- Job: housing of a servo motor. It holds the wound core, joins two end brackets and sheds over 225 W. 6,000 a year, with other lengths to follow.
- Datum: front end and axis. Length 178 mm; sides and underside nominally within a 180 mm square.
- Core: steel, 160.25 diameter, from 21 to 153 mm. It must not turn under 87.6 Nm with the frame at 100 °C.
- Brackets: spigots 159.96 x 5 with O-rings at both ends; four M10 screws each on a 185 circle, first at 30° as seen from the rear, entering 17.5 mm in front and 20 behind.
- Mounting bolts, M12, pass outside at 45° on a 200 circle and need tool room.
- On top: connector box 57 wide, from 108 mm to 6.5 mm past the rear end, where its gasket stops, M4 screws at ±18.5 across, 148 and 164 along; three 3.9 mm leads at 0 and ±7.8, 166.5 along; M6 earth screw 17 to the left, as seen from the rear, at 125.5.
- Two M8 eyebolts lift 30 kg.
- Wet, coolant-splashed surroundings.

Fins of constant section and several motor lengths point to an extrusion in 6063-T6, sawn, bored and painted.

The barrel is 168 mm outside a 160 mm bore, leaving a 4 mm wall. Fins 2.2 mm thick fill the sides out to 178 mm; their gaps deepen from 5 mm at mid-height to over 19 mm near two corners. The corners stay open for the mounting bolts. Solid rails and thickened side edges take eyebolts and tie screws.

The core is shrunk in with 0.25 mm of interference. Aluminium gains 0.0018 mm/K on steel, so 0.1 mm remains at 100 °C. A land of 157 mm, ending 21 mm from the front, stops the core.

M10 threads are 23 mm deep, longer than either screw's reach. The box's seat is milled 0.3 mm into the top, giving it and the earth screw flat, bare metal. A 29 x 13 mm window passes all three leads.

CAD program (CadQuery, mm):

```python
"""Frame. Its origin is on its front end; stations count from the motor's mounting face, flange_t ahead of it."""

import math
import cadquery as cq

flange_t = 18
lead_in = 0.5
spigot_h = 5
frame_len, frame_bore, barrel_d = 178, 160, 168
land_d = 157  # the turned land on which the stator stops
frame_w, frame_h, side_h = 178, 180, 107
strip_w, rail_inner, rail_outer, rail_corner = 58, 33, 56, 5
fin_levels, fin_t, fin_tip = (0, 6, 13, 20.5, 28, 36, 44, 52), 2.2, 0.8
short_fins, short_fin_h = 2, 1.8  # beside a tie screw
ripple_pitch, ripple_depth = 1.5, 0.35
ripples_on_rail, ripples_on_wall, ripples_on_barrel, ripples_on_side = 11, 13, 7, 14
tie_circle = 185
tie_angle = 30
tie_thread = 23
eye_x, eye_thread = 47, 15
eyebolts = ((eye_x, 112, -21), (-eye_x, 100, 78))  # across, station, turn of the ring
stack_at = 39
power_at = 174
box_nose = 48
box_screws = [(x, y) for x in (-18.5, 18.5) for y in (-8, 8)]  # M4
box_seat_at, box_seat_depth = power_at - box_nose - 0.5, 0.3  # milled on the frame and left bare, for the box and the earth lug
window_w, window_from, window_to, window_corner = 29, 176, 189, 4  # for the phase leads
earth_x = 17
earth_at = 143.5
earth_d = 6
m4_thread = 8


def slope(depth, angle):
    return depth * math.tan(math.radians(angle))


def turned(points):
    """A solid turned about Z from a closed outline of (radius, z)."""
    return cq.Workplane("XZ").polyline(points).close().revolve(360, (0, 0, 0), (0, 1, 0))


def tapped(places, d, pitch, depth):
    """Blind tapped holes, down from the workplane at its points, with the drill's run-out and point."""
    core, drilled = (d - pitch) / 2, depth + 2.5 * pitch
    hole = turned([(0, 0), (d / 2, 0), (d / 2, -depth), (core, -depth), (core, -drilled), (0, -drilled - slope(core, 20))]).val()
    return places.eachpoint(lambda loc: hole.moved(loc), True)


stator_stop = stack_at - flange_t
frame_bores = [(frame_bore / 2 + lead_in, 0), (frame_bore / 2, 2 * lead_in), (frame_bore / 2, spigot_h + 1), (land_d / 2, spigot_h + 2.5), (land_d / 2, stator_stop),
               (frame_bore / 2, stator_stop), (frame_bore / 2, frame_len - 2 * lead_in), (frame_bore / 2 + lead_in, frame_len)]
box_holes, earth_hole = [(x, power_at + y - flange_t) for x, y in box_screws], (-earth_x, earth_at - flange_t)
eye_holes = [(-x, at - flange_t) for x, at, _ in eyebolts]


def ripples():
    """The ripple grooves of one quarter of the frame."""
    r = barrel_d / 2
    z = (0, 0, 1)
    places = [cq.Location((rail_inner + ripple_pitch * (k + 1), frame_h / 2, 0)) for k in range(ripples_on_rail)]
    places += [cq.Location((rail_outer, frame_h / 2 - rail_corner - ripple_pitch * (k + 1.5), 0), z, -90) for k in range(ripples_on_wall)]
    places += [cq.Location((0, 0, 0), z, -46 + math.degrees(ripple_pitch / r) * (k - ripples_on_barrel // 2)) * cq.Location((0, r, 0))
               for k in range(ripples_on_barrel)]
    places += [cq.Location((frame_w / 2 - ripple_pitch * (k + 1.5), side_h / 2, 0)) for k in range(ripples_on_side)]
    ripple = (
        cq.Workplane("XY")
        .polyline([(0, -ripple_depth), (0.4 * ripple_pitch, 0.1), (-0.4 * ripple_pitch, 0.1)])
        .close()
        .extrude(frame_len)
        .val()
    )
    return cq.Workplane(obj=cq.Compound.makeCompound([ripple.moved(place) for place in places]))


def fin_gaps():
    """The gaps between the fins on the +X side."""
    levels = sorted({way * level for level in fin_levels for way in (1, -1)})
    r = barrel_d / 2
    gaps = []
    for k, (low, high) in enumerate(zip(levels, levels[1:])):
        y, gap = (low + high) / 2, high - low - fin_t
        short = k >= len(levels) - 1 - short_fins
        root = frame_w / 2 - short_fin_h if short else math.sqrt((r + gap / 2) ** 2 - y * y) - gap / 2
        gaps.append(
            cq.Workplane("XY")
            .center(root + frame_w / 2, y)
            .rect(frame_w, gap)
            .extrude(frame_len)
            .edges("|Z")
            .fillet(fin_tip if short else gap / 2 - 0.2)
            .val()
        )
    return cq.Workplane(obj=cq.Compound.makeCompound(gaps))


# the extrusion
slots = cq.Workplane("XY").rarray(strip_w / 2 + rail_inner, 1, 2, 1).rect(rail_inner - strip_w / 2, frame_h).extrude(frame_len)
gaps = fin_gaps()
frame = (
    cq.Workplane("XY")
    .rect(2 * rail_outer, frame_h)
    .extrude(frame_len)
    .edges("|Z")
    .fillet(rail_corner)
    .cut(slots)
    .union(cq.Workplane("XY").rect(frame_w, side_h).extrude(frame_len))
    .union(cq.Workplane("XY").circle(barrel_d / 2).extrude(frame_len))
    .cut(gaps)
    .cut(gaps.rotate((0, 0, 0), (0, 0, 1), 180))
    .edges("|Z")
    .edges("<X or >X")
    .fillet(fin_tip)
)
quarter = ripples()
for grooves in (quarter, quarter.mirror("YZ"), quarter.mirror("XZ"), quarter.rotate((0, 0, 0), (0, 0, 1), 180)):
    frame = frame.cut(grooves)

# the bore and the tie screws' holes in both ends
frame = frame.cut(turned([(0, 0), *frame_bores, (0, frame_len)]))
front = cq.Workplane(cq.Plane((0, 0, 0), (1, 0, 0), (0, 0, -1)))
back = cq.Workplane("XY", origin=(0, 0, frame_len))
for end, start in ((front, -tie_angle), (back, tie_angle)):
    frame = frame.cut(tapped(end.polarArray(tie_circle / 2, start, 360, 4), 10, 1.5, tie_thread))

# the top, with local y towards the front end
top = cq.Plane((0, frame_h / 2, 0), (1, 0, 0), (0, 1, 0))
seat = cq.Plane((0, frame_h / 2 - box_seat_depth, 0), (1, 0, 0), (0, 1, 0))
box_seat = (
    cq.Workplane(seat)
    .center(0, flange_t - box_seat_at - frame_len)
    .box(strip_w / 2 + rail_inner, frame_len, 1, centered=(True, False, False))
)
window = (
    cq.Workplane(top)
    .center(0, flange_t - (window_from + window_to) / 2)
    .rect(window_w, window_to - window_from)
    .extrude(-frame_h / 4)
    .edges("|Y")
    .fillet(window_corner)
)
earth = cq.Workplane(top).center(earth_hole[0], -earth_hole[1]).circle(earth_d / 2).extrude(-frame_h / 4)

result = (
    frame.cut(tapped(cq.Workplane(top).pushPoints([(x, -z) for x, z in eye_holes]), 8, 1.25, eye_thread))
    .cut(box_seat)
    .cut(tapped(cq.Workplane(seat).pushPoints([(x, -z) for x, z in box_holes]), 4, 0.7, m4_thread))
    .cut(window)
    .cut(earth)
)
```
